A plastic centrifuge rotor needs a centre that seats on the drive's cone and keeps the rotor's clamping screw from getting lost. Take the cone's small end as datum, up positive, in mm: the cone is 6 across there and 10 across at -6. The rotor's boss has a 12.9 bore from -5.5 to -0.1, then a floor up to 2.9 with a 10 hole. The M4 x 0.7 screw has its flange, 12.5 across, at 3.0, a 3 mm waist from there down to -3.3 and thread from there to -7, and it presses through a disc spring 8 wide and 0.4 thick, about 0.5 high when squeezed. It meets ethanol and autoclaving at 121 C, and passes on up to 48 N mm, or 150 N mm while the screw is undone with the rotor held; 3,000 a year.

The clamp should never squeeze plastic, which would creep in the autoclave. So a 9.8 mm neck rises into the hole in the rotor's floor and takes the disc spring on its own end, and the load runs from screw to cone through steel only. The neck stands 2.9 mm above the shoulder, 0.1 mm short of the floor's top. A hard twist flattens the disc spring to 0.4 mm, which still leaves the screw's flange 0.3 mm above the floor. With a neck 0.3 mm shorter, the flange would come down level with the floor, and a floor moulded 0.1 mm too thick would take the clamp.

The screw itself needs no change, but it sits 0.3 mm higher than the brief puts it, with its flange at 3.3 and its thread from -3.0 to -6.7. The drive's thread starts at -3.5, so 3.2 mm of thread holds the screw instead of 3.5 mm.

The lower 5.4 mm is 13 mm across, knurled and pressed into the 12.9 mm bore. Its shoulder bears under the rotor's floor. The socket matches the cone but leaves 0.5 mm above the cone's tip, so the tapers seat before anything else touches.

A 2.3 mm web closes the top and is tapped M4. The screw's thread is run through it once, after which the waist turns freely; undone from the drive, the screw hangs there. Stainless 303 resists the washing and cuts easily. Knurl, taper and thread are turned in one chucking, so the rotor runs true.

CAD program (build123d, mm):

```python
"""Rotor bush, upright, with z = 0 at its lower end, 5.5 mm below the cone's small end.

MOUTH_Z, FLOOR_Z, SCREW_Z and BUSH_Z are heights above the table that the centrifuge stands on.
"""

from math import radians, tan
from build123d import *

TUBE_ANGLE = 40
MOUTH_R = 25
MOUTH_Z = 88
FLOOR_R = 17
ROTOR_WALL = 3
FLOOR_Z = MOUTH_Z - (MOUTH_R - FLOOR_R) * tan(radians(TUBE_ANGLE))
BUSH_D = 13
BUSH_NECK = 9.8
BUSH_L = 8.3
BUSH_WEB = 2.3
SCREW_D = 4
DISC_H = 0.5
SCREW_Z = FLOOR_Z + 0.4  # the flange stays 0.3 clear of the floor when the disc spring is flat
BUSH_Z = SCREW_Z - DISC_H - BUSH_L
HUB_D = 10
TAPER_D = 6
TAPER_L = 6
TAPER_GAP = 0.5
UP = (Align.CENTER, Align.CENTER, Align.MIN)
BUSH_SHOULDER = FLOOR_Z - ROTOR_WALL - BUSH_Z
SOCKET_L = BUSH_L - BUSH_WEB - TAPER_GAP
SOCKET_D = TAPER_D + (HUB_D - TAPER_D) * SOCKET_L / TAPER_L

with BuildPart() as bush:
    Cylinder(BUSH_D / 2, BUSH_SHOULDER, align=UP)
    Cylinder(BUSH_NECK / 2, BUSH_L, align=UP)
    Cone(SOCKET_D / 2, TAPER_D / 2, SOCKET_L, align=UP, mode=Mode.SUBTRACT)
    Cylinder(TAPER_D / 2, BUSH_L - BUSH_WEB, align=UP, mode=Mode.SUBTRACT)
    Hole(SCREW_D / 2)

result = bush.part
```
